- Closes one flank of a tracked amphibious robot's watertight hull. Both flanks are alike; 50 a year.
- Positions (y aft from the robot's middle, z up from the ground), mm.
- Floor-and-ends trough, outer line: (-287, 233), (-287, 104), (-250, 82), (168, 82), (205, 104), (205, 233). The lid's rim lies on top at z 233.2.
- Passing through: motor cup Ø58 at (-251, 146); suspension bosses Ø17.4 at (±107, 92); float posts Ø16 at (-178, 189) and (55, 189); M10 sonar socket at (-5, 138).
- Cross frames with 20 mm tabs centred on z 150: 1.2 thick at y -186.6 and -30.6; 1.5 thick at -116.5, 46.2 and 116.5.
- Idler axle Ø15.9 at z 146, adjustable from y 245 to 257. Its pull is taken elsewhere.
- Bow plate's inner face at y -298.8, z 99 to 161, and from its foot sloping down and aft to (-262.4, 80.1); a cheek takes 2.9 tapping screws at (-293, 120) and (-293, 150).
- 5 m of brackish water outside: 0.049 N/mm².

Everything here lies in one plane, so the side is a flat laser blank. 5052 welds well and stands brackish water once anodised.

The thickness is 1.52 mm. The widest bay without a motor cup is 87 mm clear; as a clamped strip it sees 0.049 × 87² / (2 × 1.52²) = 80 MPa at its edges. The sheet yields near 190 MPa but softens beside welds, which is where those 80 MPa lie: there it may yield at 65 MPa, as annealed. The edges can thus take a small set, but even a strip of such soft metal gives way only at 4 × 65 × 1.52² / 87² = 0.079 N/mm², 1.6 times the load. That is no wide margin, so the finished hull gets a pressure test.

The outline stands about 2 mm proud of the trough's ends and floor, which leaves a ledge for the weld. Holes for cup, bosses and posts are 0.3 mm over size, and slots 0.2 mm over the tabs, so the parts locate each other before welding.

Forward, the edge runs on to y -298.8 and backs the bow plate. Aft, a horn carries the idler in a slot 16.3 mm wide, with nearly 10 mm of metal behind it.

The part in CadQuery (millimetres):

```python
"""Tub side, drawn flat: x here is the robot's y (aft), y is its z (up), and z is the sheet's thickness.

Its front edge stands forward of the trough and backs the bow plate; a horn aft carries the idler's axle.
"""

import cadquery as cq

SHEET_THIN = 1.21
SHEET = 1.52
PLATE = 4.76
CLEAR = {2: 2.4, 2.2: 2.6, 2.5: 2.9, 2.9: 3.4, 3: 3.4, 3.5: 4, 4: 4.5, 5: 5.5, 6: 6.6, 10: 10.2}
PILOT = {2.2: 1.7, 2.9: 2.3, 3.5: 2.8}  # for tapping screws
END_Y = 251
END_Z = 146
HANGER_AT = [(-107, 92), (107, 92)]
HANGER_BOSS_DS = (17.4, 19)
POST_DS = (16, 17)
TIE_SPIGOT = (15.9, 102)
TENSION_TRAVEL = 6
SONAR_Z = 138
SONAR_ENTRY = (-5, SONAR_Z)
FLOAT_Z = 189
BAND_YS = (-178, 55)
POST_AT = [(y, FLOAT_Z) for y in BAND_YS]
TUB_BOW = -287
TUB_STERN = 205
TUB_FLOOR = 82
CHINE_Z = 104
CHINE_RUN = 37
BULKHEAD_YS = BAND_YS[0] - POST_DS[0] / 2, -30  # aft faces
FRAME_YS = HANGER_AT[0][0] - HANGER_BOSS_DS[0] / 2, BAND_YS[1] - POST_DS[0] / 2, HANGER_AT[1][0] + HANGER_BOSS_DS[0] / 2 + SHEET
RIM_TOP = 238
RIM_Z = RIM_TOP - PLATE
TUB_LINE = [(TUB_BOW, RIM_Z), (TUB_BOW, CHINE_Z), (TUB_BOW + CHINE_RUN, TUB_FLOOR), (TUB_STERN - CHINE_RUN, TUB_FLOOR),
            (TUB_STERN, CHINE_Z), (TUB_STERN, RIM_Z)]
TAB_L, TAB_PLAY = 20, 0.2  # the cross frames stand by tabs in slots, which are welded shut from outside
SIDE_TAB_Z = 150
FRAME_SHEETS = [(y - t / 2, t) for ys, t in ((BULKHEAD_YS, SHEET_THIN), (FRAME_YS, SHEET)) for y in ys]  # middle and thickness
CUP_D = 58
BOW_LINE = [(-300, 161), (-300, 99), (-263, 79)]
BOW_CHEEK_HOLES = [(-293, 120), (-293, 150)]


def outline(*points, thickness):
    """A sheet through corners (u, v); a third number rounds that corner."""
    sheet = cq.Workplane("XY").polyline([p[:2] for p in points]).close().extrude(thickness)
    for p in points:
        if len(p) > 2:
            sheet = sheet.edges(cq.selectors.NearestToPointSelector((p[0], p[1], thickness / 2))).fillet(p[2])
    return sheet


(bow, top), (_, knee), (heel_y, heel_z) = BOW_LINE
horn, slot = END_Y + TENSION_TRAVEL + 18, TIE_SPIGOT[0] / 2 + 0.2
side = outline((TUB_BOW - 2, RIM_Z), (TUB_BOW - 2, top - 1, 2), (bow + SHEET_THIN, top - 1, 2),
               (bow + SHEET_THIN, knee + 0.75, 3.5), (heel_y - 1.5, heel_z + 2.25, 3), (heel_y + 8, TUB_FLOOR - 2, 3),
               (TUB_LINE[3][0] + 1, TUB_FLOOR - 2, 3), (TUB_STERN + 2, CHINE_Z - 1), (horn, END_Z - 14, 12),
               (horn, END_Z + 14, 12), (TUB_STERN + 2, END_Z + 40, 8), (TUB_STERN + 2, RIM_Z), thickness=SHEET)
side = (
    side.faces(">Z").workplane(origin=(0, 0, 0))
    .pushPoints([(END_Y, END_Z)]).slot2D(2 * (TENSION_TRAVEL + slot), 2 * slot).cutThruAll()
    .pushPoints([(-END_Y, END_Z)]).hole(CUP_D + 0.3)
    .pushPoints(HANGER_AT).hole(HANGER_BOSS_DS[0] + 0.3)
    .pushPoints(POST_AT).hole(POST_DS[0] + 0.3)
    .pushPoints([SONAR_ENTRY]).hole(CLEAR[10])
    .pushPoints(BOW_CHEEK_HOLES).hole(PILOT[2.9])
)
for y, t in FRAME_SHEETS:
    side = side.pushPoints([(y, SIDE_TAB_Z)]).rect(t + TAB_PLAY, TAB_L + TAB_PLAY).cutThruAll()

result = side
```
